Between a bought gear motor and a toy car's wheel sits one small piece, to be designed here. Distances run along the axle from the gearbox's face.

- Motor shaft: nylon, 5.4 mm across with two flats 3.7 mm apart, ending at 9 mm. A ring round it, 9 mm across, stands 0.4 mm high and must not be rubbed.
- Wheel: its hub's face is at 10.1 mm. The hub has a twelve-point hole, 6.28 mm over flats at the face, 10 mm deep, narrowing by 0.55 degrees a side. Its points are rounded to a 0.7 mm radius.
- The wheel must run true.
- Torque 0.055 N m with the wheel held. The car may also hang from the wheel: 4.4 N, acting 45 mm inboard of the gearbox's face.
- A child pushes both joints home by hand, with less than 80 N, and no screws.

Needed: 80,000 a year.

Two different push fits, back to back, make this a stepped plug in moulded ABS, pulled along its axis.

**Motor end.** The body is 8.4 mm across and starts 0.9 mm from the gearbox, clear of the ring. Its flatted socket is drafted and stands clear of the shaft. Two undrafted crush beads on each flat grip it, 0.12 mm tight. The socket is 8.1 mm deep and bottoms on the shaft's end. I estimate 40 N to seat it.

**Wheel end.** A 9.5 mm hexagon stub narrows as the hub's hole does, with beads on two flats. Beads alone would not centre the wheel, so the stub's root has a full hexagon, 1 mm long and 0.01 mm tight. The last millimetre should take about 55 N, to be tested. The hanging car bends the root by 4.4 N x 55 mm = 242 N mm: 13 MPa over 19 mm³.

A tapered bore cores out the stub.

CAD program (CadQuery, mm):

```python
"""Wheel adapter. A socket for the TT output shaft, with a hexagon stub for the hub. z = 0 is its motor end, 0.9 mm from the gearbox's face; z runs toward the wheel."""

import math
import cadquery as cq

HUB_FACE = 13.5  # a wheel's half width
WHEEL_Y = 164 / 2 - HUB_FACE
DRIVE_Y = 35.5  # middle of a gearbox
FLATS = 6.2  # across the stub's flats
PUSH_PLAY = 0.08  # a hole is this much larger than its shaft: only the beads grip
BEAD_H, BEAD_W, BEAD_AT = 0.1, 0.25, 1.15  # four crush beads make a push fit 0.12 tight
STAR_CORNER, SHAFT_CORNER = 0.7, 0.3  # the hole's points are rounded, the shaft's edges broken
RIB_TIP = 3.4  # from a shaft's axis
RIB_T = 2.2
LEAD_IN = 0.6
DRAFT, FIT_DRAFT = 1, 0.55  # on free faces, and on both sides of a long fit
CASE_T = 18.8
OUTPUT_D, OUTPUT_FLATS, OUTPUT_OUT, OUTPUT_BORE = 5.4, 3.7, 9, 1.9  # TT output shaft
ADAPTER_D, ADAPTER_GAP, ADAPTER_STUB = 8.4, 0.9, 9.5
PILOT_L, PILOT_GRIP = 1, 0.01  # a short hexagon at the stub's root centres the wheel: about 55 N over the last millimetre
ADAPTER_Z = CASE_T / 2 + ADAPTER_GAP
ADAPTER_SOCKET = OUTPUT_OUT - ADAPTER_GAP  # it seats on the shaft's end
ADAPTER_L = WHEEL_Y - HUB_FACE - DRIVE_Y - ADAPTER_Z


def slope(angle):
    return math.tan(math.radians(angle))


def cored(d, depth):
    """The room of a core pin: d across at z = 0, narrowing with its draft down to that depth."""
    pin = cq.Solid.makeCone(d / 2 - depth * slope(FIT_DRAFT), d / 2, depth, cq.Vector(0, 0, -depth))
    return cq.Workplane(obj=pin)


def hexagon(inset=0):
    across = FLATS + PUSH_PLAY - 2 * inset
    outline = cq.Workplane("XY").polygon(6, across / math.cos(math.radians(30))).val()
    return outline.fillet2D(STAR_CORNER, outline.Vertices())


def shaft_section():
    """A hexagon with four grooves: ribs along x, flats with two crush beads each toward y."""
    corner, top, edge = FLATS / math.sqrt(3), FLATS / 2, FLATS / 2 * slope(30)
    quarter = [(RIB_TIP, (corner - RIB_TIP) / slope(30)), (corner - RIB_T / 2 * slope(30), RIB_T / 2), (edge + 0.1, RIB_T / 2)]
    quarter += [(edge, top - SHAFT_CORNER), (edge - SHAFT_CORNER, top)]
    quarter += [(BEAD_AT + BEAD_W / 2, top), (BEAD_AT, top + BEAD_H), (BEAD_AT - BEAD_W / 2, top)]
    half = quarter + [(-x, y) for x, y in quarter[::-1]]
    return cq.Workplane("XY").polyline(half + [(-x, -y) for x, y in half]).close().val()


def motor_section(diameter, flats):
    """A circle with two flats toward y."""
    r, y = diameter / 2, flats / 2
    x = math.sqrt(r**2 - y**2)
    return (
        cq.Workplane("XY")
        .moveTo(x, -y)
        .threePointArc((r, 0), (x, y))
        .lineTo(-x, y)
        .threePointArc((-r, 0), (-x, -y))
        .close()
        .val()
    )


def ruled_loft(sections):
    """A ruled loft through (z, wire) pairs."""
    wires = [wire.moved(cq.Location(cq.Vector(0, 0, z))) for z, wire in sections]
    return cq.Workplane(obj=cq.Solid.makeLoft(wires, True))


gripped = ADAPTER_STUB - LEAD_IN
body = (
    cq.Workplane("XZ")
    .polyline([
        (0, 0),
        (ADAPTER_D / 2 - 0.3, 0),
        (ADAPTER_D / 2 - 0.3 * slope(DRAFT), 0.3),
        (ADAPTER_D / 2 - ADAPTER_L * slope(DRAFT), ADAPTER_L),
        (0, ADAPTER_L),
    ])
    .close()
    .revolve(360, (0, 0), (0, 1))
)

rows = [(0, 1), (gripped, 1 - gripped * slope(FIT_DRAFT) / (FLATS / 2)), (ADAPTER_STUB, 0.85)]  # it narrows as the hub's hole does
stub = ruled_loft([(ADAPTER_L + z, shaft_section().scale(size)) for z, size in rows])
pilot_rows = [(0, 0), (PILOT_L, PILOT_L * slope(FIT_DRAFT)), (PILOT_L + LEAD_IN, 0.3)]
pilot = ruled_loft([(ADAPTER_L + z, hexagon(inset - PILOT_GRIP / 2)) for z, inset in pilot_rows])

socket_d, socket_flats = OUTPUT_D + PUSH_PLAY, OUTPUT_FLATS + PUSH_PLAY
widening = 2 * ADAPTER_SOCKET * slope(FIT_DRAFT)
socket = ruled_loft([
    (0, motor_section(socket_d + widening, socket_flats + widening)),
    (ADAPTER_SOCKET, motor_section(socket_d, socket_flats)),
])

# two crush beads on each flat, without draft: about 40 N to push home
beads = (
    cq.Workplane("XY")
    .polyline([
        (BEAD_AT, socket_flats / 2 - BEAD_H),
        (BEAD_AT + BEAD_W, socket_flats / 2 + BEAD_H),
        (BEAD_AT - BEAD_W, socket_flats / 2 + BEAD_H),
    ])
    .close()
    .extrude(ADAPTER_SOCKET)
    .mirror("YZ", union=True)
    .mirror("XZ", union=True)
)

narrowing = 2 * LEAD_IN * slope(40)
lead_in = ruled_loft([
    (0, motor_section(OUTPUT_D + 0.8, OUTPUT_FLATS + 0.8)),
    (LEAD_IN, motor_section(OUTPUT_D + 0.8 - narrowing, OUTPUT_FLATS + 0.8 - narrowing)),
])
bore = cored(OUTPUT_BORE, ADAPTER_STUB + 2 * ADAPTER_GAP).translate((0, 0, ADAPTER_L + ADAPTER_STUB))

result = body.union(stub).union(pilot).cut(socket).union(beads).cut(lead_in).cut(bore)
```
